- Shows a stepper motor's type, steps, voltage and current for as long as the motor lives.
- Goes on the motor's painted steel case: a plain cylinder 56 mm across and 71 mm long.
- Must be read from one side with the motor bolted in place, without turning it.
- The case gets hot, up to about 90 °C, and is wiped clean of dust.
- The motor must stay within a 65 mm square.
- No load; it must not lift at its edges.
- One a motor, 20,000 a year.

Text on a cylinder can only be read as far round as the surface still faces the reader. The label spans 104°, so its ends lean 52° away. Of its 51 mm length, 2 x 28 x sin 52° = 44 mm is seen from the side. A longer label would add little that can be read.

- Along the shaft it is 23.5 mm wide, about a third of the case, which leaves it well clear of both ends.
- It is self-adhesive PET film, which stands the heat and wiping better than paper.
- At 0.15 mm thick it bends easily to a 28 mm radius, so the adhesive has little spring-back to hold. It adds only 0.3 mm to the diameter if counted on both sides.
- Corners are rounded to 1.5 mm, because a sharp corner is where a cloth starts to peel a label.

A steel-rule die cuts the outline in one stroke.

CAD program (FreeCAD, mm):

```python
"""Rating label. Self-adhesive film on the shell, centred on +x; its print is left off."""

import FreeCAD as App
import Part
from FreeCAD import Vector

SHELL_D = 56
LABEL_W = 23.5
LABEL_ARC = 104
LABEL_T = 0.15
LABEL_CORNER = 1.5


def tube_section(bore, outside, z0, z1):
    """Half the section of a ring."""
    a, b = bore / 2, outside / 2
    corners = [(a, z0), (a, z1), (b, z1), (b, z0), (a, z0)]
    return Part.Face(Part.makePolygon([Vector(r, 0, z) for r, z in corners]))


section = tube_section(SHELL_D, SHELL_D + 2 * LABEL_T, -LABEL_W / 2, LABEL_W / 2)
section.rotate(Vector(0, 0, 0), Vector(0, 0, 1), -LABEL_ARC / 2)
label = section.revolve(Vector(0, 0, 0), Vector(0, 0, 1), LABEL_ARC)
corner_edges = sorted(label.Edges, key=lambda e: e.Length)[:4]
label = label.makeFillet(LABEL_CORNER, corner_edges)

result = label
Part.show(result)
```
